On the robot's wrist a thin lead and six screw heads lie open on the front of a metal link. Customers shake this hand, so they need a lid. Both hands have one: 200 a year.

Use the wrist's swing axis as datum, with x across and z up. The link's front is a flat plate, 32 mm wide, rounded at 16 mm radius about the axis and reaching down to z = -43. Behind it is a round housing, 52 mm across, on the same axis. The M2.5 heads stand 2.5 mm proud on a 15 mm circle.

The lead is 3.5 mm thick. It comes out on the axis, runs down x = 0 with its middle 4.5 mm off the plate, and goes back through the plate at z = -30. Threads for the lid are M2.5, at x = ±7, z = -20. It will be knocked against shelves.

The lead sets the depth. Its outer side is 4.5 + 1.75 = 6.25 mm off the plate, so the lid is 7 mm deep inside and 9 outside.

I print it in PA12 powder and paint it. At 200 a year a mould wouldn't pay, and the powder gives rim, walls and screw bosses in one piece without draft. Walls and top are 2 mm, and the outer edge is rounded by 3 mm, so that it slides off a shelf instead of catching.

The top of the outline has a 25 mm radius, which nearly covers the 52 mm housing behind, and the lower corners have 10 mm. The lid ends at z = -41, just short of the link's lower edge.

Two 8 mm bosses reach down to the plate, with the screw heads sunk in them over a 2 mm floor. They leave 6 mm between them, and the lead runs there.

On the bosses alone the lid doesn't stand knocks on its upper half, where nothing else props it. A push of 100 N at z = 20 then tips it over the bosses' upper edges, at z = -16. The two screws, 4 mm below those, must then hold 100 x 36 / 4 = 900 N, and their heads press on the floors with 54 MPa, where printed PA12 bears about 45. The lead, only 0.75 mm under the top, gets squeezed as well. So two 4 mm posts, 7 mm long, stand from its top down to the plate at x = ±9, z = 9, where they clear the screw heads and the lead. With them the same push can only tip the lid over the posts' upper edges, at z = 11, away from the lead. The screws, 31 mm below those, hold just 100 x 9 / 31 = 29 N together.

CAD program (CadQuery, mm):

```python
"""Hand link cap."""

import math
import cadquery as cq

COUNTERBORE = 4.8
RUN_GAP = 0.5
WRIST_FACE = 17
PLATE, OUT_PLATE = 4, 4.5
WRIST_PLATE = WRIST_FACE + PLATE + RUN_GAP + OUT_PLATE
COVER_THREAD, COVER_FLOOR, COVER_BOSS = 2.5, 2, 8
WALL = 2
LID_T = 9
WHEELS = [(-14, -31, 10), (14, -31, 10), (0, 2, 25)]
MOUNTS = [(-7, -20), (7, -20)]


def polar(radius, degrees):
    return radius * math.cos(math.radians(degrees)), radius * math.sin(math.radians(degrees))


def belt(*wheels):
    """The outline of a belt run anticlockwise round (x, z, radius), on the link's plate."""

    def rim(wheel, degrees):
        x, z = polar(wheel[2], degrees)
        return wheel[0] + x, wheel[1] + z

    following = wheels[1:] + wheels[:1]
    outs = []
    for (a, b, r), (c, d, s) in zip(wheels, following):
        outs.append(math.degrees(math.atan2(d - b, c - a) - math.acos((r - s) / math.hypot(c - a, d - b))))
    outline = cq.Workplane("XZ", origin=(0, -WRIST_PLATE, 0)).moveTo(*rim(wheels[0], outs[0]))
    for wheel, before, after in zip(following, outs, outs[1:] + outs[:1]):
        sweep = (after - before) % 360
        outline = outline.lineTo(*rim(wheel, before)).threePointArc(rim(wheel, before + sweep / 2), rim(wheel, after))
    return outline.close()


plate = cq.Workplane("XZ", origin=(0, -WRIST_PLATE, 0))
top = cq.Workplane("XZ", origin=(0, -WRIST_PLATE - LID_T, 0))

# A shallow lid over a link's screw heads and cable.
cap = belt(*WHEELS).extrude(LID_T).faces("<Y").edges().fillet(3)
cap = cap.cut(belt(*((a, b, r - WALL) for a, b, r in WHEELS)).extrude(LID_T - WALL))

# A boss from each screw's seat out into the wall, with the screw's head sunk in it. Holes are ISO 273 coarse.
cap = cap.union(plate.pushPoints(MOUNTS).circle(COVER_BOSS / 2).extrude(LID_T - 1))
cap = (
    cap.copyWorkplane(top)
    .pushPoints(MOUNTS)
    .cboreHole(COVER_THREAD + 0.6, COUNTERBORE + 0.6, LID_T - COVER_FLOOR)
)

# posts prop the upper half on the plate, beside the screw heads; they root 1 mm deep in the top
cap = cap.union(plate.pushPoints([(-9, 9), (9, 9)]).circle(2).extrude(LID_T - 1))

result = cap
```
